This part is the floor of a 0.4 kg desktop ball-balancing platform, 300 a year, and stands on four 18 mm rubber feet with M3 screws. From its centre (x right, y rear) it takes a 22 mm post flange on four M3 screws at 8 mm along the axes, and two servo brackets on M3 screws at x −54.25 and −5.75, y −28.5 and −38.5, and at x 28.5 and 38.5, y 5.75 and 54.25; 2 mm cranks swing in the planes y = 0 at the left and x = 0 at the rear, about shafts 40 mm out and 13 mm above the top face, with hub radius 10.5, tip radius 5 at 34 mm, and a dip of 25° below level. It must not tip with 0.3 kg at 74 mm out on either axis, must bear 20 N sideways at 88.5 mm up the post, and gives a 38 mm ball a resting place.

The side push bends the floor by 20 × 88.5 = 1,770 N mm. With half on each side of the flange, a 22 mm strip of 2 mm 5052, less its screw hole, sees 71 MPa, well below its yield of about 190 MPa. Laser cutting suits a flat piece with this many holes.

The outline is a 125 mm square. Foot holes 80 mm out on the diagonals put the feet 56.6 mm from each axis, so the payload overturns by 51 N mm against about 210 N mm from the unit's weight.

The left and rear notches are 24.5 mm deep, which puts their floors 38 mm from the centre, inboard of the crank shafts. The hubs clear the top face by 2.5 mm. A floor at 47 mm, as in the two other notches, would leave a dipped crank only 0.1 mm.

The ball rests in a 9 mm hole at (29, −29), clear of post and brackets. A second such hole lies at (45, −45).

The model, in FreeCAD:

```python
"""Base."""

import math
import FreeCAD as App
import Part
from FreeCAD import Vector

M3_CLEAR = 3.4
SHEET = 2
SIDE, CORNER_R = 125, 7
NOTCH_MOUTH, NOTCH_DEPTH, NOTCH_FLANK, NOTCH_R = 50, 15.5, 35, 2
CRANK_NOTCH_DEPTH = 24.5  # the cranks dip through the rear notch and the left one
CORNER_HOLE_AT = 80  # from the centre, on the diagonals
SPARE_HOLE_D, SPARE_HOLE_AT = 9, (45, -45)
BALL_SEAT_AT = (29, -29)  # a second 9 mm hole, in which the ball is parked
FOOT_H = 7
BASE_TOP = FOOT_H + SHEET
SERVO_OFFSET = 10  # output from the middle of the case
LUG_PITCH = 48.5
SPLINE_TOP = 16
HORN_T = 2.5
HORN_HUB_L = 3
HORN_SOCKET = 4
HORN_FACE = SPLINE_TOP - HORN_SOCKET + HORN_HUB_L + HORN_T
UP = Vector(0, 0, 1)
FRONT = (Vector(-1, 0, 0), Vector(0, 1, 0))
REAR = (Vector(0, 1, 0), Vector(-1, 0, 0))
DRIVES = (FRONT, REAR)
SHAFT_OUT = 40
LUG_BACK = HORN_FACE + SHEET / 2  # from the lugs to the crank's middle plane, which passes through the post
BRACKET_OUT = SHAFT_OUT - SERVO_OFFSET
FLOOR_ROWS = (10, 20)
FLOOR_HOLES = [(s * LUG_PITCH / 2, -row) for s in (-1, 1) for row in FLOOR_ROWS]
FLANGE_PCD = 16


def polar(radius, degrees):
    return radius * math.cos(math.radians(degrees)), radius * math.sin(math.radians(degrees))


def spot(drive, out, along, z):
    """A point of one drive: outward from the post, along the servo's shaft, above the table on which the feet stand."""
    return drive[0] * out + drive[1] * along + UP * z


def upright(drive, out, along, z):
    """A place whose y runs along the servo's shaft."""
    turn = App.Rotation(drive[1].cross(UP), drive[1], UP, "ZXY")
    return App.Placement(spot(drive, out, along, z), turn)


BRACKETS = [upright(d, BRACKET_OUT, -LUG_BACK, BASE_TOP) for d in DRIVES]
FEET = [polar(CORNER_HOLE_AT, 45 + 90 * k) for k in range(4)]
BRACKET_HOLES = [tuple(place.multVec(Vector(x, y, 0)))[:2] for place in BRACKETS for x, y in FLOOR_HOLES]
FLANGE_HOLES = [polar(FLANGE_PCD / 2, 90 * k) for k in range(4)]


def notched_square(depths):
    """The base's outline; depths of the notches at +x, +y, -x and -y."""
    corners = []
    for k, depth in enumerate(depths):
        floor = NOTCH_MOUTH / 2 - depth * math.tan(math.radians(NOTCH_FLANK))
        side = [(SIDE / 2, -NOTCH_MOUTH / 2), (SIDE / 2 - depth, -floor), (SIDE / 2 - depth, floor), (SIDE / 2, NOTCH_MOUTH / 2), (SIDE / 2, SIDE / 2)]
        corners += [App.Rotation(UP, 90 * k).multVec(Vector(x, y, 0)) for x, y in side]
    return Part.Face(Part.makePolygon(corners + corners[:1]))


def upright_edges(shape):
    """The edges through the sheet, the nearest to the centre first."""
    edges = [e for e in shape.Edges if e.BoundBox.ZLength > SHEET / 2]
    return sorted(edges, key=lambda e: math.hypot(e.CenterOfMass.x, e.CenterOfMass.y))


def hole(at, diameter):
    return Part.makeCylinder(diameter / 2, SHEET + 2, Vector(at[0], at[1], -1))


outline = notched_square((NOTCH_DEPTH, CRANK_NOTCH_DEPTH, CRANK_NOTCH_DEPTH, NOTCH_DEPTH))
base = outline.extrude(UP * SHEET)
base = base.makeFillet(NOTCH_R, upright_edges(base)[:-4])
base = base.makeFillet(CORNER_R, upright_edges(base)[-4:])
holes = [hole(at, M3_CLEAR) for at in FEET + BRACKET_HOLES + FLANGE_HOLES]
holes += [hole(at, SPARE_HOLE_D) for at in (SPARE_HOLE_AT, BALL_SEAT_AT)]
base = base.cut(holes)

result = base
Part.show(result)
```
